Design the piece that lets an M24 × 3 spindle push a plough's carriage sideways along two rails. It has a second job: it passes the soil's pull from the carriage to the rear rail, so that the spindle is not bent.

Heights are below the spindle's axis, which runs level across the frame. The carriage's two plates lie at 33 to 45.7 mm and at 72.3 to 85 mm, each with a 42 mm round hole centred under the axis. Between them runs the rear rail, 25.4 mm thick, its front edge 21 mm behind the axis. The front rail is 28.5 mm ahead of it.

The pull is up to 6.75 kN and the sideways thrust 1.8 kN. It must be fitted from above with the carriage in place. Gritty, greased by hand. 500 a year.

A round post suits all of this: it drops through both holes from above, and the spindle, once through it, stops it from falling or turning. It is turned from C45, 41.3 mm in diameter and 113 mm long, then drilled and tapped M24 across.

The diameter leaves 0.36 mm all round in the plates' holes and 0.36 mm to the rear rail. Under load the plates push the post against the rail's edge, and the pull ends there. Beside the thread 8.6 mm of metal is left on each side, and the thread is as long as the post is thick.

The top stands 24 mm above the spindle's axis, which leaves 12 mm of metal over the thread. The foot reaches 89 mm below the axis, 4 mm past the lower plate, so both plates bear fully. Chamfers of 1 mm guide it in. C45 is harder than the mild steels and suits the rubbing on rail and thread.

The part in FreeCAD (millimetres):

```python
"""Travelling nut. A post tapped across for the spindle; it carries the carriage along the rails."""

import FreeCAD as App
import Part
from FreeCAD import Vector

SPINDLE_D = 24
POST_D, POST_L, POST_TOP = 41.275, 113, 24  # the nut also passes the draft to the rear rail

post = Part.makeCylinder(POST_D / 2, POST_L, Vector(0, 0, POST_TOP - POST_L))
post = post.makeChamfer(1, [e for e in post.Edges if isinstance(e.Curve, Part.Circle)])
spindle = Part.makeCylinder(SPINDLE_D / 2, 2 * POST_D, Vector(0, -POST_D, 0), Vector(0, 1, 0))

result = post.cut(spindle)
Part.show(result)
```
